- Job: close the top and rear of a drive tray's moulded front, as an earthed screen that passes 0.7 l/s of air. 200,000 a year.
- Datum: x right from centre, y back from the front edge, z up from the tray's underside; mm.
- Room: top z 27, x within ±52.3, the drive from y 25.7. The right side wall below ends at z 13; light pipes pass outside x 51, below z 10. At the left a lever sweeps up to z 21.5.
- Steel floor: top at z 0.8. The moulding leaves 0.6 above it behind y 13.2; 2.5 screws pass there at y 17.5, x -44.3, -15.3, 13.7, 42.7.
- Moulding: top z 26.1, on 1.2 wide ribs that run front to back at x -10.2 and 27 among others, hollow between; lugs 4 x 1.4 at (±16.5, 7.5); 2.0 screws at (±44.3, 16) and, right side, y 15.8, z 22.2.
- Pin heads to keep in but visible: 6 across at (-41.5, 6.5), 4.2 at (18.8, 2.8).
- Earthing fingers 4.6 wide: x -33.8, 0, 37.5, hooked at y 6.7 and 17.6. Their common strip lies under the top; its tongues, 5 wide at x -25.2 and 27.2 and 2.6 wide at x ±16.5, reach forward to y 16.6 and must show from above.

One piece of 0.6 mm galvanised steel can be lid, screen and earth bond at once, and a progressive die suits it. The top turns down at both ends. The right flange reaches to just above the side wall; the left one stops at 22.4 mm so the lever passes below it.

At the rear the sheet drops as a wall with 60 holes of 4.8 mm on a 6 mm pitch. That opens about 1,080 mm² and keeps webs of 1.2 mm, twice the sheet, for the punch. The wall ends in a forward foot that fills the 0.6 mm gap above the floor. The four screws clamp it there, which closes the seam and makes the electrical joint.

Slots take the lugs and the fingers, and four more, at y 16 and 17, show the tongues of the fingers' strip. The holes over the pins are 5.2 and 3.4 mm, smaller than the heads, so the pins show but cannot leave. Two dimples 0.8 mm deep set the right flange off the moulding, and the side screw passes through the rear one.

CAD program (CadQuery, mm):

```python
"""Cover."""

import cadquery as cq

WIDTH, HEIGHT = 106.2, 27
OUTSIDE = WIDTH / 2
SEAT_PLAY = 0.1
SHEET_PLAY = 0.3
PAN_T = 0.8
WALL_H = 13
INSIDE = OUTSIDE - PAN_T
SLOT_L, SLOT_W, SLOT_PITCH = 5.4, 1.8, 10.9
FINGER_X, FINGER_Y = (-33.8, 0, 37.5), 17.6
COVER_T, COVER_R, COVER_L, CORNER_GAP = 0.6, 0.6, 22.5, 1.5
COVER_X, UNDER, FLANGE_END = INSIDE - SHEET_PLAY, HEIGHT - COVER_T, COVER_L - CORNER_GAP
RIGHT_FLANGE_Z, FLANGE_R = WALL_H + SEAT_PLAY, 3
LEFT_FLANGE_Z = 22.4
LUG_X, LUG_Y, LUG_SLOT = 16.5, (7.5, 17), (4.6, 1.8)
SIGHT_SLOTS, SIGHT_SLOT = [(-25.2, 16), (27.2, 16)], (7, 2.8)
PEGS, PEG_D, PEG_H = [(-10.2, 11.4), (27, 10)], 1.5, 0.3
DIMPLES = [(3.4, 2), (15.8, 3.4)]  # y, diameter of the flat
DIMPLE_Z, DIMPLE_H, DIMPLE_HOLE = 22.2, 0.8, 2.2
SHIELD_X, FOOT_Y, FOOT_HOLE = COVER_X - CORNER_GAP, 13.5, 3.3
EAR_Z = (2.5, 25.3)  # between its bends the shield wall reaches out to the tray's left wall
VENT_D, VENT_X, VENT_Z, VENT_PITCH, VENT_RISE, VENT_ROWS, VENT_COLUMNS = 4.8, -45, 5.7, 6, 5.2, 4, 15
VENTS = [(VENT_X + VENT_PITCH * (i + j % 2 / 2), VENT_Z + VENT_RISE * j) for j in range(VENT_ROWS) for i in range(VENT_COLUMNS)]
SCREW_HEAD = 3.8
TOP_SCREWS, TOP_HOLE = [(s * 44.3, 16) for s in (-1, 1)], 3
SIDE_SCREW = (DIMPLES[1][0], DIMPLE_Z)
FOOT_SCREWS = [(-44.3 + i * 29, 17.5) for i in range(4)]  # through floor and foot
PIVOT, PIVOT_SIGHT, ROCKER, ROCKER_SIGHT = (-41.5, 6.5), 5.2, (18.8, 2.8), 3.4
FOOT_TOP = PAN_T + COVER_T


def level(z):
    """The level workplane at z."""
    return cq.Workplane("XY", origin=(0, 0, z))


def slots(points, length, width):
    """Cutters for slots with rounded corners through the top."""
    return level(UNDER).pushPoints(points).rect(length, width).extrude(t).edges("|Z").fillet(t / 2)


def dimple(x, y, d):
    """A cone that narrows inward from x to the flat of a dimple."""
    return cq.Workplane(
        obj=cq.Solid.makeCone(d / 2 + DIMPLE_H, d / 2, DIMPLE_H, cq.Vector(x, y, DIMPLE_Z), cq.Vector(-1, 0, 0))
    )


t, r = COVER_T, COVER_R
bend_y = COVER_L - t - r

# top and end flanges
inner = (
    level(RIGHT_FLANGE_Z)
    .box(2 * (COVER_X - t), FLANGE_END, UNDER - RIGHT_FLANGE_Z, centered=(True, False, False))
    .edges("|Y and >Z")
    .fillet(r)
)
left = cq.Workplane("XY", origin=(-COVER_X, 0, RIGHT_FLANGE_Z)).box(
    COVER_X, FLANGE_END, LEFT_FLANGE_Z - RIGHT_FLANGE_Z, centered=False
)
cover = (
    level(RIGHT_FLANGE_Z)
    .box(2 * COVER_X, FLANGE_END, HEIGHT - RIGHT_FLANGE_Z, centered=(True, False, False))
    .edges("|Y and >Z")
    .fillet(r + t)
    .cut(inner)
    .cut(left)
    .edges("|X and >Y and <Z")
    .fillet(FLANGE_R)
)

# shield wall and foot
shield = (
    cq.Workplane("YZ")
    .moveTo(FLANGE_END, HEIGHT)
    .lineTo(bend_y, HEIGHT)
    .tangentArcPoint((COVER_L, HEIGHT - t - r), relative=False)
    .lineTo(COVER_L, FOOT_TOP + r)
    .tangentArcPoint((bend_y, PAN_T), relative=False)
    .lineTo(FOOT_Y, PAN_T)
    .lineTo(FOOT_Y, FOOT_TOP)
    .lineTo(bend_y, FOOT_TOP)
    .tangentArcPoint((COVER_L - t, FOOT_TOP + r), relative=False)
    .lineTo(COVER_L - t, UNDER - r)
    .tangentArcPoint((bend_y, UNDER), relative=False)
    .lineTo(FLANGE_END, UNDER)
    .close()
    .extrude(SHIELD_X, both=True)
)
ear = cq.Workplane("XY", origin=(-COVER_X, COVER_L - t, EAR_Z[0])).box(
    COVER_X - SHIELD_X, t, EAR_Z[1] - EAR_Z[0], centered=False
)
vents = cq.Workplane("XZ", origin=(0, COVER_L, 0)).pushPoints(VENTS).circle(VENT_D / 2).extrude(t)
cover = cover.union(shield).union(ear).cut(vents)
cover = cover.copyWorkplane(level(FOOT_TOP)).pushPoints(FOOT_SCREWS).hole(FOOT_HOLE, t)

cover = (
    cover.cut(slots([(x, y) for x in FINGER_X for y in (FINGER_Y, FINGER_Y - SLOT_PITCH)], SLOT_L, SLOT_W))
    .cut(slots([(s * LUG_X, y) for s in (-1, 1) for y in LUG_Y], *LUG_SLOT))
    .cut(slots(SIGHT_SLOTS, *SIGHT_SLOT))
)
for at, d in ((PIVOT, PIVOT_SIGHT), (ROCKER, ROCKER_SIGHT)):
    cover = cover.cut(level(UNDER).pushPoints([at]).circle(d / 2).extrude(t))
cover = cover.copyWorkplane(level(HEIGHT)).pushPoints(TOP_SCREWS).cskHole(TOP_HOLE, SCREW_HEAD, 90, depth=t)

# half-shears, which stand on the moulding's ribs
cover = cover.union(level(UNDER - PEG_H).pushPoints(PEGS).circle(PEG_D / 2).extrude(PEG_H))
cover = cover.cut(level(HEIGHT - PEG_H).pushPoints(PEGS).circle(PEG_D / 2).extrude(PEG_H))

# dimples
for y, d in DIMPLES:
    cover = cover.union(dimple(COVER_X - t, y, d)).cut(dimple(COVER_X, y, d))
cover = (
    cover.copyWorkplane(cq.Workplane("YZ", origin=(COVER_X, 0, 0)))
    .pushPoints([SIDE_SCREW])
    .hole(DIMPLE_HOLE, DIMPLE_H + t)
)

result = cover
```
